House a toy's gear train. Datum: axle centre; x tailward, y up, z left.

- Axle: 2 mm; 3.2 mm collar running at z -1.05; 13.3 mm gear.
- Two 1 x 10 mm pins, z -2.75 to 7.25, with 11.7 mm gears. Pin A (-5.39, 5.98): gear set z 1.25 to 5.55. Pin B (-10.20, 11.33): set z -1.05 to 3.25, its wheel from -0.75 to 0.75.
- Motor: 6 x 12 mm can at (-15.02, 16.68), face z -2.2, 4.1 mm pinion ahead of it. Pushed in by hand, under 50 N. Its two 0.6 mm leads may be tugged.
- Lid: closes at z 5.7; 2 mm pegs, 3 long, at (-1.2, 18.1) and (-14.5, 2.5). It carries the far ends of the axle, in a 2.2 mm bore to z 9, and of the pins, in 1.02 mm bores to z 7.45.
- Body: 4.8 mm bed under the axle at z -3.1; 8.8 mm bed under the motor at z -9.8, whose 1 mm rib runs on to x -4.3 with its top at y 17.2; a rib above at y 21.3; a window in the keel, x -7.4 to 7 and z -2.5 to 7. The ground is at y -10.

It carries a 42 g toy. 100,000 a year.

One piece should hold every shaft, since the mesh depends on their spacing. The case holds one end of the axle and pins; the lid holds the other, and its two pegs bring it into line. Acetal slides well on steel, so the axle runs in the case itself. The bores for axle and pins all stand on the mould's core, which keeps their centres true.

- **Axle:** a 4.4 mm boss reaches z -9. The bore is 2.2 mm over its last 3 mm and wider behind that.
- **Pins:** blind 1.02 mm bores. Pin A's gear set runs on a pad 2.3 mm high. The pad has a flat 1.15 mm from the pin, because pin B's wheel comes within 1.36 mm.
- **Motor:** a 6.1 mm sleeve with three ribs that leave 5.93 mm. A 1.2 mm slit lets it spring. A 4.5 mm hole passes the pinion.
- **Leads:** they are wound round a 3.8 mm bollard, which takes a tug before the motor does. The rib of the motor's bed passes 0.3 mm from the bollard's end, so the 0.6 mm leads can't slip off.

Side walls are 1 mm and the floor 1.2 mm. The rounded foot stays 2 mm above the ground.

The part in CadQuery (millimetres):

```python
"""Gear case."""

import math
import cadquery as cq

DRAFT = 1
RIB_DRAFT = 0.6
CRUSH, CRUSH_W, PLAY = 0.2, 0.25, 0.2  # pegs and tabs stand clear in their holes, and grip on narrow ribs that they crush by CRUSH across
MOTOR_CRUSH = 0.07
SLIP = 0.1
MOTOR_GRIP = 5.5
LEAD_IN = 0.3
AXLE_D = 2
AXLE_PLAY = 0.2
MODULE = 0.4  # at module 0.3 the pinions' walls are too thin to fill
PINION_TEETH, IDLER_TEETH, AXLE_TEETH = 8, 28, 32
TRAIN_ANGLE = 132  # the shafts lie on one line that rises forward from the axle
GEAR_W = 1.5
IDLER_PINION_W = 2.5
IDLER_HUB = 0.3
PIN_D = 1
PIN_LENGTH = 10
PIN_FLOAT = 0.2
END_PLAY = 0.15
THRUST_D, THRUST_FLAT = 3.6, 1.15
AXLE_RISE = 0.05  # the toy's weight moves the axle toward pin A (SECOND_AT); the last mesh is wider by this
CASE_WALL, CASE_FLOOR, CASE_TOP = 1, -1.2, 5.7
CASE_CORNERS = [(0, 0, 8), (-1.5, 17.8, 3.4), (-15, 16.6, 4.6), (-14.2, 2.8, 3.4)]  # x, y, radius
CASE_PEGS, CASE_PEG_D, CASE_PEG_LENGTH, CASE_BOSS_D = [(-1.2, 18.1), (-14.5, 2.5)], 2, 3, 4.2
BEARING_D, BEARING_END, PIN_BOSS_D, SLEEVE_END, PINION_PASS_D = 4.4, 9, 3, -11, 4.5
BEARING_LENGTH = 3
MOTOR_GUIDE = 6
SLEEVE_SLIT = 1.2
BOLLARD_AT, BOLLARD_D, BOLLARD_BORE, BOLLARD_END = (-7, 17), 3.8, 1.8, -9  # the leads are wound round it, so that no pull reaches the motor
MOTOR_D = 6
LAST_MESH, MESH = MODULE * (PINION_TEETH + AXLE_TEETH) / 2 + AXLE_RISE, MODULE * (PINION_TEETH + IDLER_TEETH) / 2
SECOND_AT, FIRST_AT, MOTOR_AT = [(d * math.cos(math.radians(TRAIN_ANGLE)), d * math.sin(math.radians(TRAIN_ANGLE))) for d in (LAST_MESH, LAST_MESH + MESH, LAST_MESH + 2 * MESH)]
IDLER_LENGTH = IDLER_HUB + GEAR_W + IDLER_PINION_W
SECOND_Z = CASE_TOP - END_PLAY - IDLER_LENGTH
CASE_BACK = CASE_FLOOR - 1.2
MOTOR_FACE = CASE_FLOOR - 1
PIN_Z = (CASE_FLOOR + CASE_TOP - PIN_LENGTH) / 2
SLEEVE_D = MOTOR_D + 2.6


def tan(degrees):
    return math.tan(math.radians(degrees))


def drafted(length, width, z0, z1, at=(0, 0), draft=DRAFT):
    """A block with these sizes at z0 that narrows toward z1; a negative draft widens it."""
    less = abs(z1 - z0) * tan(draft)
    return (
        cq.Workplane("XY", origin=(*at, z0))
        .rect(length, width)
        .workplane(offset=z1 - z0)
        .rect(length - 2 * less, width - 2 * less)
        .loft(ruled=True)
    )


def turned(profile, at=(0, 0)):
    """A solid of revolution about an upright axis, from its points (radius, z)."""
    return (
        cq.Workplane("XZ", origin=(*at, 0))
        .polyline([(0, profile[0][1]), *profile, (0, profile[-1][1])])
        .close()
        .revolve(360, (0, 0, 0), (0, 1, 0))
    )


def post(d, z0, z1, at=(0, 0), draft=DRAFT):
    """A round post of diameter d at its tip z0, which thickens toward its root z1."""
    return turned([(d / 2, z0), (d / 2 + abs(z1 - z0) * tan(draft), z1)], at)


def seat(d, mouth, floor, at=(0, 0), lead=LEAD_IN / 2):
    """A straight hole with a lead-in, as a cutter that stands a little out of its mouth."""
    way = math.copysign(1, floor - mouth)
    return turned([(d / 2 + lead + 0.1, mouth - way * 0.1), (d / 2, mouth + way * lead), (d / 2, floor)], at)


def ribbed_seat(d, mouth, floor, at=(0, 0), roof=None, crush=CRUSH, play=PLAY, ribs=4, width=CRUSH_W):
    """A hole for a peg of diameter d, with crush ribs and a lead-in; it may be cored on from its floor to roof."""
    way, crest, wide = math.copysign(1, floor - mouth), (d - crush) / 2, (d + play) / 2
    start = mouth - way * 0.1
    plane = cq.Workplane("XY", origin=(*at, start))
    crush_ribs = (
        plane.polarArray(d / 2, 45, 360, ribs)
        .rect(d / 2, width)
        .extrude(floor - start)
        .cut(plane.circle(crest).extrude(floor - start))
    )
    hole = (
        plane.circle(wide)
        .extrude(floor - start)
        .cut(crush_ribs)
        .union(turned([(wide + 0.75 * play, start), (crest - 0.05, mouth + way * 1.75 * play)], at))
    )
    if roof is not None:
        hole = hole.union(turned([(crest - 0.03, floor - way * 0.1), (crest - 0.03 - abs(roof - floor) * tan(DRAFT), roof)], at))
    return hole


def relieved_seat(d, mouth, grip, floor, at=(0, 0)):
    """A hole that tapers from a wide mouth down to grip, and is straight from there to floor."""
    way = math.copysign(1, floor - mouth)
    return turned([(d / 2 + 0.1 + abs(grip - mouth) * tan(DRAFT), mouth), (d / 2 + 0.1, grip - way * LEAD_IN), (d / 2, grip), (d / 2, floor)], at)


def hand_seat(d, crush, grip, mouth, floor, at=(0, 0)):
    """A hole in which a shaft of diameter d slides, with three crush ribs that run from its floor for the length grip."""
    way = math.copysign(1, floor - mouth)
    start, crest, wide = floor - way * grip, (d - crush) / 2, (d + SLIP) / 2
    ribs = (
        cq.Workplane("XY", origin=(*at, floor))
        .polarArray(d / 2, 30, 360, 3)
        .rect(d / 2, CRUSH_W)
        .extrude(start - floor)
        .cut(turned([(wide + 0.05, start), (crest, start + way * 2 * LEAD_IN), (crest, floor)], at))
    )
    return seat(d + SLIP, mouth, floor, at, LEAD_IN).cut(ribs)


def keyed(round_solid, flat, base=0, lean=0):
    """A round solid with a flat on its -x side, before it is turned into place; the flat may lean in from the height base."""
    plane = cq.Plane(origin=(-flat, 0, base), xDir=(0, 1, 0), normal=(1, 0, -tan(lean)))
    return round_solid.intersect(cq.Workplane(plane).rect(20, 20).extrude(20))


def case_outline(z, less=0):
    lines = []
    for (x0, y0, r0), (x1, y1, r1) in zip(CASE_CORNERS, CASE_CORNERS[1:] + CASE_CORNERS[:1]):
        out = math.atan2(y1 - y0, x1 - x0) - math.acos((r0 - r1) / math.hypot(x1 - x0, y1 - y0))
        lines.append([(x + (r - less) * math.cos(out), y + (r - less) * math.sin(out)) for x, y, r in ((x0, y0, r0), (x1, y1, r1))])
    outline = cq.Workplane("XY", origin=(0, 0, z)).moveTo(*lines[0][0])
    for a, b in zip(lines, lines[1:] + lines[:1]):
        outline = outline.lineTo(*a[1]).tangentArcPoint(b[0], relative=False)
    return outline.close()


inside = CASE_TOP - CASE_FLOOR
room = case_outline(CASE_TOP, CASE_WALL).extrude(-inside, taper=RIB_DRAFT)
for at in CASE_PEGS:
    room = room.cut(post(CASE_BOSS_D, CASE_TOP, CASE_FLOOR, at))
# the thrust pad on pin A (SECOND_AT) is a full ring, with a flat that clears the wheel on pin B (FIRST_AT)
pad = keyed(post(THRUST_D, SECOND_Z - END_PLAY, CASE_FLOOR), THRUST_FLAT, SECOND_Z - END_PLAY - 1, RIB_DRAFT)
room = room.cut(pad.rotate((0, 0, 0), (0, 0, 1), TRAIN_ANGLE + 180).translate((*SECOND_AT, 0)))

case = (
    case_outline(CASE_TOP)
    .extrude(CASE_BACK - CASE_TOP, taper=RIB_DRAFT)
    .cut(room)
    .union(post(BEARING_D, -BEARING_END, CASE_BACK))
    .union(post(SLEEVE_D - 0.3, SLEEVE_END, CASE_BACK, MOTOR_AT))
    .union(post(PIN_BOSS_D, PIN_Z - PIN_FLOAT - 1, CASE_BACK, FIRST_AT))
    .union(post(PIN_BOSS_D, PIN_Z - PIN_FLOAT - 1, CASE_BACK, SECOND_AT))
    .union(post(BOLLARD_D, BOLLARD_END, CASE_BACK, BOLLARD_AT))
    .cut(post(BOLLARD_BORE, CASE_BACK, BOLLARD_END, BOLLARD_AT))
    .cut(hand_seat(MOTOR_D, MOTOR_CRUSH, MOTOR_GRIP, MOTOR_FACE - MOTOR_GUIDE, MOTOR_FACE, MOTOR_AT))  # for a 6 mm coreless can
    .cut(post(MOTOR_D + SLIP + 2 * LEAD_IN, MOTOR_FACE - MOTOR_GUIDE, SLEEVE_END, MOTOR_AT))
    .cut(drafted(SLEEVE_SLIT, MOTOR_D, CASE_BACK, SLEEVE_END - 1, (MOTOR_AT[0], MOTOR_AT[1] + MOTOR_D / 2), draft=-DRAFT))  # the split sleeve springs
    .cut(seat(PIN_D + 0.02, CASE_FLOOR, PIN_Z - PIN_FLOAT, FIRST_AT))
    .cut(post(PIN_D + 0.02, PIN_Z - PIN_FLOAT, CASE_TOP, SECOND_AT, 0))
)
for at in CASE_PEGS:
    case = case.cut(ribbed_seat(CASE_PEG_D, CASE_TOP, CASE_TOP - CASE_PEG_LENGTH - 0.2, at, CASE_FLOOR))
case = (
    case.cut(relieved_seat(AXLE_D + AXLE_PLAY, CASE_FLOOR, BEARING_LENGTH - BEARING_END, -BEARING_END))
    .cut(post(PINION_PASS_D, MOTOR_FACE - 1, CASE_FLOOR, MOTOR_AT))
)

result = case
```
